Two portal posts of a gantry loader, each 120 mm deep, stand with their inner faces 870 mm apart and need a level tie between them that also carries the control cabinet. The cabinet weighs about 40 kg and sits on the tie's top face, held by four M6 screws put in from above at 340 mm either side of the middle, 28 mm in front of and 35 mm behind the posts' centre line; nobody can reach a nut from below. When the carriage hits an end stop, each end of the tie sees about 2.8 kN·m of bending in the portal's plane; 60 are needed a year.

A tie that resists bending and offers a flat shelf suggests square tube. I take 120 × 120 × 4 mm in mild steel, as deep as the posts, sawn square to 870 mm and welded between them.

The top wall has four 9 mm holes for M6 rivet nuts. A 4 mm wall is too thin for a good M6 thread, and the tube is closed once welded, so a loose nut could not be held.

The holes sit 95 mm from the ends, where bending is still high. With two holes taken out of the top wall, the section modulus is about 60.4 cm³, so 2.8 kN·m gives 46 MPa against a yield of 235 MPa. The holes are drilled in a jig, because the cabinet's holes have to meet them.

CAD program (FreeCAD, mm):

```python
"""Lower bar."""

import FreeCAD as App
import Part
from FreeCAD import Vector

RIVET_NUTS = {6: {"hole": 9}}  # where a wall is thinner than its screw
POST_W = 140
CROSS_BAR_W, CROSS_BAR_H, CROSS_BAR_WALL = 120, 120, 4
POST_X = 505
CABINET_Y = -50
CABINET_SCREWS = [(x, y) for x in (-340, 340) for y in (22, 85)]
UP = Vector(0, 0, 1)


def drill(shape, d, depth, places):
    return shape.cut([Part.makeCylinder(d / 2, depth, p, -UP) for p in places])


def nut_holes(shape, m, depth, places):
    """For rivet nuts."""
    return drill(shape, RIVET_NUTS[m]["hole"], depth, places)


def rounded_bar(w, h, r, length):
    bar = Part.makeBox(length, w, h, Vector(-length / 2, -w / 2, -h / 2))
    return bar.makeFillet(r, [e for e in bar.Edges if e.BoundBox.XLength > length / 2])


def tube(w, h, wall, length):
    """Hollow section about the X axis."""
    outer = rounded_bar(w, h, 2 * wall, length)
    inner = rounded_bar(w - 2 * wall, h - 2 * wall, wall, length)
    return outer.cut(inner)


CABINET_NUTS = [Vector(x, y + CABINET_Y, CROSS_BAR_H / 2) for x, y in CABINET_SCREWS]

bar = tube(CROSS_BAR_W, CROSS_BAR_H, CROSS_BAR_WALL, 2 * POST_X - POST_W)
bar = nut_holes(bar, 6, CROSS_BAR_WALL, CABINET_NUTS)

result = bar
Part.show(result)
```
